- Closes the underside of a small servo and holds its lower seal shut against splash and dust.
- Datum: the seam, z = 0, up into the case; x and y from the case's middle.
- The case above is 39.8 x 20 mm with 1.5 mm corners. Its opening is eight-sided, 37.5 x 17.7 mm, corners cut by 4.9, and the eight corners that this leaves rounded to a 2 mm radius.
- A circuit board lies across that opening, underside at z = 1.2. Its connector hangs 1.4 mm below it, solder pins 1 mm.
- A 0.7 mm rubber cord round the opening must be squeezed to 0.52 by a flat face at z = 0. A rubber lead bush at x = 19.9 is pressed by the same face.
- Four 2 mm screws enter from below at (±17.9, ±8), heads 3.5 x 1.3, at most 375 N each. Heads may stand up to 0.6 mm proud.
- 20,000 covers a year.

The face at the seam has to close fully, so nothing else may touch first. The locating lip is 1.05 mm high and stops 0.15 mm short of the board. It has 0.05 mm of play a side in the opening.

PA6-GF30, injection moulded, gives lip, tray and screw seats in one shot. Inside the lip a tray goes down to a 1.1 mm floor, which leaves 2.8 mm under the board for its connector and pins. The tray's sides lean by 1.2 degrees for release.

The corners stay solid round the screws. Each is notched 0.8 mm deep, so the heads stand 0.5 mm proud and 1.9 mm of plastic remains beneath them. At 375 N a head presses with 375 / 5.8 mm² = 65 MPa. That is the most highly loaded place, and the screws shouldn't be driven harder.

The mould parts under a small bevel at the seam.

The model, in CadQuery:

```python
"""Bottom cover. Its lip stops short of the board, so that the seam always closes on its ring.
Here z = 0 is the cover's underside, and the seam is at z = 2.7. LOWER_SEAM and BOARD_Z count from the screw heads, 0.5 lower."""

from math import atan2, degrees, pi, tan
import cadquery as cq

DRAFT = 0.6
LEAD_IN = 0.3
CASE_L, CASE_W, CASE_R = 39.8, 20.0, 1.5  # tilted lead first, it passes the standard servo bay of 41 x 20.5
HEAD_PROUD = 0.5
COVER_H = 2.7
LOWER_SEAM = HEAD_PROUD + COVER_H
SCREW_INSET = 2.0
SCREW_SPOTS = [(sx * (CASE_L / 2 - SCREW_INSET), sy * (CASE_W / 2 - SCREW_INSET)) for sx in (-1, 1) for sy in (-1, 1)]
SCREW_HEAD_H = 1.3
SCREW_CLEAR_D = 2.2
MOUTH_WALL, MOUTH_CORNER, MOUTH_R, MOUTH_DEPTH = 1.15, 4.9, 2.0, 2.0
SPIGOT_PLAY = 0.05
LIP_T = 0.9
COVER_EDGE_R, COVER_BEVEL_W, COVER_BEVEL_H = 0.5, 0.2, 0.6
COVER_FLOOR, HEAD_NOTCH = 1.1, 4.0
BOARD_T = 0.8
BOARD_PLAY = 0.15
BOARD_Z = LOWER_SEAM + MOUTH_DEPTH - BOARD_T


def level(z):
    return cq.Workplane("XY", origin=(0, 0, z))


def mouth(inset=0.0):
    """The eight-sided opening that passes inside the four case screws."""
    a, b = CASE_L / 2 - MOUTH_WALL - inset, CASE_W / 2 - MOUTH_WALL - inset
    return (
        cq.Sketch()
        .rect(2 * a, 2 * b)
        .vertices()
        .chamfer(MOUTH_CORNER - 2 * inset * tan(pi / 8) / 2**0.5)
        .reset()
        .vertices()
        .fillet(MOUTH_R - inset)
        .reset()
    )


lip, tray = mouth(SPIGOT_PLAY), mouth(SPIGOT_PLAY + LIP_T)
lip_top = BOARD_Z - BOARD_PLAY - HEAD_PROUD

outline = cq.Sketch().rect(CASE_L, CASE_W).vertices().fillet(CASE_R).reset()
bevel = (
    level(COVER_H - COVER_BEVEL_H)
    .placeSketch(outline)
    .extrude(COVER_BEVEL_H, taper=degrees(atan2(COVER_BEVEL_W, COVER_BEVEL_H)))
)
part = (
    level(0)
    .placeSketch(outline)
    .extrude(COVER_H - COVER_BEVEL_H)
    .faces("<Z")
    .edges()
    .fillet(COVER_EDGE_R)
    .union(bevel)
)

part = (
    part.union(level(COVER_H).placeSketch(lip).extrude(lip_top - COVER_H))
    .faces(">Z")
    .edges()
    .chamfer(LEAD_IN, LEAD_IN / 2)
)
part = part.cut(level(lip_top).placeSketch(tray).extrude(COVER_FLOOR - lip_top, taper=2 * DRAFT))

notches = (
    level(0)
    .rarray(CASE_L, CASE_W, 2, 2)
    .rect(2 * HEAD_NOTCH, 2 * HEAD_NOTCH)
    .extrude(SCREW_HEAD_H - HEAD_PROUD)
    .edges("|Z")
    .fillet(HEAD_NOTCH - SCREW_INSET)
)
screws = level(0).pushPoints(SCREW_SPOTS).circle(SCREW_CLEAR_D / 2).extrude(COVER_H)

result = part.cut(notches).cut(screws)
```
